- Floor of a bathroom cupboard, carrying 100 N, spread, with at most 2 mm of sag.
- Datum: x = y = 0 at the middle of the cupboard, z = 0 at the floor's surface.
- Front and rear rails: ledges at z = -6, from y = ±148.5 to ±153.5, where a wall rises flush with the floor. Both are glued to the floor before they are screwed to the posts.
- Side rails: tops at z = -6, with a flat that starts at x = ±162.
- Side panels: inner faces at x = ±164.5.
- Four posts, 27 mm square with 3 mm rounded edges, centred at x = ±166.5, y = ±156.5.
- Damp towels lie on it, and the air swings between 30 and 90 % humidity.
- 10,000 a year.

A solid board this wide would swell against the posts, so the floor is cross-laminated bamboo plywood, sawn from sheet. At 6 mm it lies flush with the rails.

It measures 328 x 307 mm. The 307 mm fills the space between the rebate walls. The 328 mm reaches out between the posts, so the sides rest on the side rails while keeping 0.5 mm from the side panels. Each corner is notched by 11.5 x 11 mm, which leaves 0.5 mm round the post. The notch has a 3.5 mm inside radius that follows the post's rounded edge and suits a router.

The face grain runs from side to side. Even if the side rails alone carried the load, over 324 mm and with E at 6 GPa, the sag would be 5 x 100 x 324³ / (384 x 6,000 x 5,526) = 1.3 mm. The front and rear ledges reduce it.

The model, in CadQuery:

```python
"""Floor panel."""

import cadquery as cq

WIDTH = 360
DEPTH = 340
ROUND = 3
ROOM = 0.5  # to the posts and the side panels
POST = 27
POST_X, POST_Y = (WIDTH - POST) / 2, (DEPTH - POST) / 2
PANEL_T, FLOOR_T = 4, 6
RAIL_T = 15
RAIL_OUT = 4.5  # from the middle of the posts out to the middle of the rails' walls
RAIL_Y = POST_Y + RAIL_OUT
FLOOR_W, FLOOR_D = 2 * (POST_X - ROOM) - PANEL_T, 2 * RAIL_Y - RAIL_T

# notches round the posts
notches = (
    cq.Workplane("XY")
    .rarray(2 * POST_X, 2 * POST_Y, 2, 2)
    .rect(POST + 2 * ROOM, POST + 2 * ROOM)
    .extrude(-FLOOR_T)
    .edges("|Z")
    .fillet(ROUND + ROOM)
)

result = cq.Workplane("XY").rect(FLOOR_W, FLOOR_D).extrude(-FLOOR_T).cut(notches)
```
